- Shields the underside of a drone's carbon arm tube from stones thrown up by the downwash, and from knocks in handling.
- The tube is 55 mm in diameter, smooth and straight, and must not be drilled here.
- Measured inboard from the motor's axis, the cover of the motor's mount ends at 56 mm and a speed controller's clamp begins at 171 mm. The guard fills the stretch between them without touching either.
- No load beyond its own weight, wind and small impacts.
- Full sun, pesticide and daily hosing.
- Every gram on the arm counts.
- 80,000 a year.

Only the underside needs cover, so the guard is a half shell and not a full sleeve. It can be offered up from below at any time and is glued on, which spares the carbon tube a hole.

ASA stands up to sun without paint, and injection moulding suits a thin shell in this number. The wall is 2 mm, about 21 g in all.

The shell stops 1 mm short of the tube's middle. It therefore never wraps past the widest point, and it leaves a plain two-part mould with no slide. The end faces carry 1 degree of draft for the same reason.

It is 112 mm long and runs from 58 to 170 mm, leaving 2 mm to the mount's cover and 1 mm to the clamp for glue squeeze-out and tolerance.

CAD program (CadQuery, mm):

```python
"""Tube guard."""

import cadquery as cq

DRAFT = 1  # mouldings
TUBE_D = 55
ESC_X = -258
ESC_HALF = 87

TUBE_GUARD_SPAN = (ESC_X + ESC_HALF + 1, -58)
length = TUBE_GUARD_SPAN[1] - TUBE_GUARD_SPAN[0]
middle = sum(TUBE_GUARD_SPAN) / 2

# Lower part of a tube, open above z = -1
guard = (
    cq.Workplane("YZ", origin=(TUBE_GUARD_SPAN[0], 0, 0))
    .circle(TUBE_D / 2 + 2)
    .circle(TUBE_D / 2)
    .extrude(length)
    .cut(
        cq.Workplane("XY", origin=(middle, 0, -1))
        .rect(length + 2, 80)
        .extrude(41)
    )
)

# The ends draw in toward the bottom
drafted = (
    cq.Workplane("XY", origin=(middle, 0, 0))
    .rect(length, 80)
    .extrude(-40, taper=DRAFT)
)

result = guard.intersect(drafted)
```
